Job: close the top of a welded pedestal and carry a robot arm on it.

Below is a square tube, 500 mm outside with a 12 mm wall, welded on; nobody can reach inside it afterwards. Above sits the arm's cast foot, 455 mm square and 28 mm thick. From the middle of the plate (x forward, y left) the foot has eight 22 mm holes for M20 at (±195, ±160) and (±120, ±195), and two 12 mm dowel holes at (50, ±208).

The foot must sit flat within 0.1 mm, and a replacement arm must return to the same position. Tipping moment is 8 kN m in any direction, and a run into the end stop twists the foot with 20 kN m. Indoors, 500 a year.

With no access from below, the plate itself must hold the threads. It is S235, laser-cut 550 mm square, which leaves a 25 mm ledge round the tube for the weld. Welding pulls a plate out of flat, so it starts 2 mm thicker and is faced to 23 mm afterwards; the holes are made after that too.

Eight M20 threads go right through. Their 23 mm of length is more than one diameter, and 8 kN m loads the worst bolt with about 9 kN. The twist needs some 10 kN of friction at each bolt, or 70 kN of preload at a friction of 0.15. Two dowel holes are reamed 12 mm, 17 mm deep, with a small countersink to lead the pins in. Both lie 50 mm forward of the middle, so the foot cannot be set down back to front. The plate's edges are chamfered 0.4 mm.

CAD program (CadQuery, mm):

```python
"""Top plate."""

from math import radians, tan

import cadquery as cq

EDGE_BREAK = 0.4  # on the cut edges of pieces too large to tumble; it is drawn on the rims of the flat plates only


def grid(width, height, at=(0, 0)):
    return [(at[0] + i * width / 2, at[1] + j * height / 2) for i, j in ((-1, -1), (1, -1), (1, 1), (-1, 1))]


def reamed(d, depth, sink, tip):
    """A reamed hole from z = 0 down, as a solid to cut."""
    r, top = d / 2, 0.5
    drill = d - 0.2
    return (
        cq.Workplane("XZ")
        .polyline([
            (0, top),
            (sink / 2 + top, top),
            (r, r - sink / 2),
            (r, -depth),
            (0, -depth - drill / 2 / tan(radians(tip / 2))),
        ])
        .close()
        .revolve(360, (0, 0), (0, 1))
    )


TOP_PLATE = 550
TOP_T = 23
TOP_R = 10
FOOT_BOLTS = grid(390, 320) + grid(240, 390)
TOP_TAPS = 20
FOOT_DOWELS, FOOT_PIN = [(50, -208), (50, 208)], (12, 40)
TOP_DOWELS = reamed(
    FOOT_PIN[0],
    17,
    sink=FOOT_PIN[0] + 1,  # diameter of a 90 degree countersink
    tip=118,  # angle of the drill's point
)

plate = (
    cq.Workplane("XY")
    .box(TOP_PLATE, TOP_PLATE, TOP_T, centered=(True, True, False))
    .edges("|Z")
    .fillet(TOP_R)
    .faces("<Z or >Z")
    .edges()
    .chamfer(EDGE_BREAK)
    .faces(">Z")
    .workplane(origin=(0, 0, TOP_T))
    .pushPoints(FOOT_BOLTS)
    .hole(TOP_TAPS)
)
for x, y in FOOT_DOWELS:
    plate = plate.cut(TOP_DOWELS.translate((x, y, TOP_T)))

result = plate
```
